Datum: the robot's axis at floor level; the front is -y.
- Touch ring round the front of a 70 kg lobby robot that moves at 0.53 m/s. A like ring closes the back; they meet near y = 95.
- It rides on four rubber mounts, 20 mm across, with M5 threads: tops at z = 75, radius 295, 17° and 80° to either side of the front.
- It presses switch plungers that reach radius 318.5 at z = 46, in front and at both sides. The chassis plate's rim (radius 315, z = 35 to 40) must end the stroke after about 5 mm.
- The base cover above starts at z = 80 with radius 313.
- Castor brackets, 120 x 44 mm, rise through it to z = 90, at radius 262, 42° to either side.
- For service it lifts 30 mm and draws forward past pillars of 15.9 mm at x = ±266, y = 0.
- 300 a year.

A ring this wide and shallow suits vacuum forming: one simple tool, 3 mm ABS, 3° of draft. ABS flexes under a knock and returns.

The outside radius is 323 mm, 10 mm proud of the cover, so the ring touches first. The inner wall starts at 320 mm and leans in by 3°, which leaves about 5 mm of stroke to the chassis rim and 1 mm to the plungers. The ring stands from z = 36 to 78, 2 mm under the cover.

A flat top flange takes the four mounts through 5.5 mm holes. Its inner edge is routed to radius 283, with a 134 x 58 mm notch at each castor bracket. That leaves 7 mm all round, more than the stroke. Toward the ends the opening widens to 278 mm from the centre line, so it passes the pillars' outer sides at 274.

The ring ends at y = 92, behind its widest place, so a knock from the side meets an unbroken wall.

CAD program (build123d, mm):

```python
"""Bumper."""

import math
from build123d import *

FORMED_WALL, FORMED_DRAFT = 3, 3
CLEAR = {3: 3.4, 4: 4.5, 5: 5.5, 6: 6.6, 10: 10.5}
FRONT = -1
BUMPER_R, BUMPER_LOW, BUMPER_TOP, BUMPER_EDGE, BUMPER_OPENING = 323, 36, 78, 14, 283
BASE_SEAM_Y, BUMPER_SEAM = 95, 6  # cover and bumper are parted behind their widest place
MOUNT_R = 295
MOUNT_ANGLES = (17, -17, 80, -80, 116, -116, 163, -163)
BUMPER_NOTCH = (134, 58, 8)  # round each castor bracket
CASTOR_R = 262
CASTOR_ANGLES = (42, -42, 138, -138)


def spot(at, out=(0, 0, 1), across=None):
    """A place on a face, with z pointing out of it."""
    return Location(Plane(at, x_dir=across, z_dir=out))


def flat(points, z=0, up=1):
    """Places on a level face."""
    return [spot((x, y, z), (0, 0, up), (1, 0, 0)) for x, y in points]


def polar(r, angle, centre=(0, 0)):
    return centre[0] + r * math.cos(math.radians(angle)), centre[1] + r * math.sin(math.radians(angle))


def holes(d, depth, places):
    """Round holes that go in from the places."""
    with Locations(*places):
        Cylinder(d / 2, depth, align=(Align.CENTER, Align.CENTER, Align.MAX), mode=Mode.SUBTRACT)


BRIDGES = [Rot(0, 0, angle) * Pos(0, -CASTOR_R, 0) for angle in CASTOR_ANGLES]
MOUNTS = [polar(MOUNT_R, angle - 90) for angle in MOUNT_ANGLES]


def tub(r, low, top, edge, depth=0, past=0):
    """A drafted drum with a round upper edge, so deep below its surface; r is its radius at low."""
    lean = math.tan(math.radians(FORMED_DRAFT))
    r -= depth * math.hypot(1, lean)
    with BuildPart() as drum:
        with BuildSketch(Plane.XZ) as section:
            Polygon((0, low - past), (r + past * lean, low - past), (r - (top - depth - low) * lean, top - depth), (0, top - depth), align=None)
            fillet(section.vertices().group_by(Axis.Y)[-1].sort_by(Axis.X)[-1], edge - depth)
        revolve(axis=Axis.Z)
    return drum.part


BUMPER_TUB = (BUMPER_R, BUMPER_LOW, BUMPER_TOP, BUMPER_EDGE)


def bumper_opening():
    with BuildSketch() as opening:
        Circle(BUMPER_OPENING)
        with Locations(*BRIDGES):
            RectangleRounded(*BUMPER_NOTCH)
        with Locations((0, BASE_SEAM_Y / 2)):  # the front bumper's ends pass the standoffs
            RectangleRounded(2 * BUMPER_OPENING - 10, BASE_SEAM_Y + BUMPER_SEAM, 5)
    return opening.face()


def tub_part(sizes, side, gap):
    """What lies before or behind the base's seam of a formed drum."""
    with BuildPart() as part:
        add(tub(*sizes))
        add(tub(*sizes, FORMED_WALL, 1), mode=Mode.SUBTRACT)
        split(bisect_by=Plane((0, BASE_SEAM_Y + side * gap / 2, 0), z_dir=(0, side, 0)))
    return part.part


def on_side(side, places):
    """The places before or behind the base's seam."""
    return [place for place in places if side * (place.position.Y - BASE_SEAM_Y) > 0]


def prism(outline, plane, low, high):
    return Solid.extrude(plane.offset(low) * outline, plane.z_dir * (high - low))


side = FRONT

with BuildPart() as ring:
    add(tub_part(BUMPER_TUB, side, BUMPER_SEAM))
    add(prism(bumper_opening(), Plane.XY, BUMPER_TOP - FORMED_WALL - 1, BUMPER_TOP + 1), mode=Mode.SUBTRACT)
    holes(CLEAR[5], FORMED_WALL, on_side(side, flat(MOUNTS, BUMPER_TOP)))

result = ring.part
```
